Inside a 104 V battery pack, the negative pole of a cell module has to be connected to the negative pole of the outlet socket. Please design the conductor.

With the module's pole as origin, the socket's pole is at x 49, y 74 mm. Both contact faces are level, and both are tapped M6. The end of a fuse, a half-round of 9 mm radius about x 29, y 0, lies at the same height and at a different voltage. Keep at least 5 mm of air to it.

The current is 155 A for minutes at a time, up to 350 A during an emergency landing and 470 A for seconds. The pack is closed and sits in an aircraft, so there is vibration and little cooling air, and the joints must not corrode over years. Pole positions vary by a few tenths between packs. 200 a year.

At 155 A in still air the loss has to be small, so the link is copper: a straight, flat bar, 18 mm wide and 3 mm thick. Its 54 mm² carry 2.9 A/mm² in steady use and 8.7 at the peak. Over the 88.8 mm between the poles it has about 29 µΩ, which makes 0.7 W at 155 A and 3.6 W at 350 A.

The width is limited by the fuse. The bar passes 24.2 mm from the centre of the fuse's end; less two radii of 9 mm, 6.2 mm of air remain. More section would have to come from thickness.

Both ends are rounded about their holes, so no corner reaches toward a neighbour. The holes are 6.6 mm for M6, which takes up the poles' scatter.

Laser cutting needs no tool for 200 pieces. Tumbling removes the burrs that would hold the contact faces apart, and contact grease keeps those faces from oxidising.

CAD program (FreeCAD, mm):

```python
"""Minus link. The origin is midway between the holes, on the underside, with x along the bar; the module's pole is at the -x hole."""

import FreeCAD as App
import Part
from FreeCAD import Vector

CLEARANCE = {3: 3.4, 4: 4.5, 5: 5.5, 6: 6.6, 8: 9, 10: 11}  # screw holes
Z = Vector(0, 0, 1)
MODULE_X = 40
POLE_X = 14.5
POLE_Y = 172
LINK_T, LINK_W, LINK_L, POLE_PITCH = 3, 18, 37, 30
CONTACTOR_AT = (MODULE_X + POLE_X - POLE_PITCH / 2, POLE_Y + LINK_L)
SOCKET_X = CONTACTOR_AT[0] - POLE_PITCH
SOCKET_POLE_Y = POLE_Y + 2 * LINK_L
PACK_POLES = [(s * MODULE_X + k * POLE_X, POLE_Y) for s in (-1, 1) for k in (-1, 1)]  # minus, fuse, fuse, plus
PACK_POLES += [(CONTACTOR_AT[0] + k * POLE_PITCH / 2, CONTACTOR_AT[1]) for k in (1, -1)] + [(SOCKET_X + k * POLE_PITCH / 2, SOCKET_POLE_Y) for k in (1, -1)]
MINUS_RUN = Vector(*PACK_POLES[7]) - Vector(*PACK_POLES[0])


def link_flat(length):
    x, r = length / 2, LINK_W / 2
    outline = [
        Part.LineSegment(Vector(-x, -r, 0), Vector(x, -r, 0)),
        Part.Arc(Vector(x, -r, 0), Vector(x + r, 0, 0), Vector(x, r, 0)),
        Part.LineSegment(Vector(x, r, 0), Vector(-x, r, 0)),
        Part.Arc(Vector(-x, r, 0), Vector(-x - r, 0, 0), Vector(-x, -r, 0)),
    ]
    bar = Part.Face(Part.Wire([c.toShape() for c in outline]))
    for hole_x in (-x, x):
        hole = Part.makeCircle(CLEARANCE[6] / 2, Vector(hole_x, 0, 0))
        bar = bar.cut(Part.Face(Part.Wire(hole)))
    return bar.Faces[0]


face = link_flat(MINUS_RUN.Length)
thickness = LINK_T

result = face.extrude(Z * thickness)
Part.show(result)
```
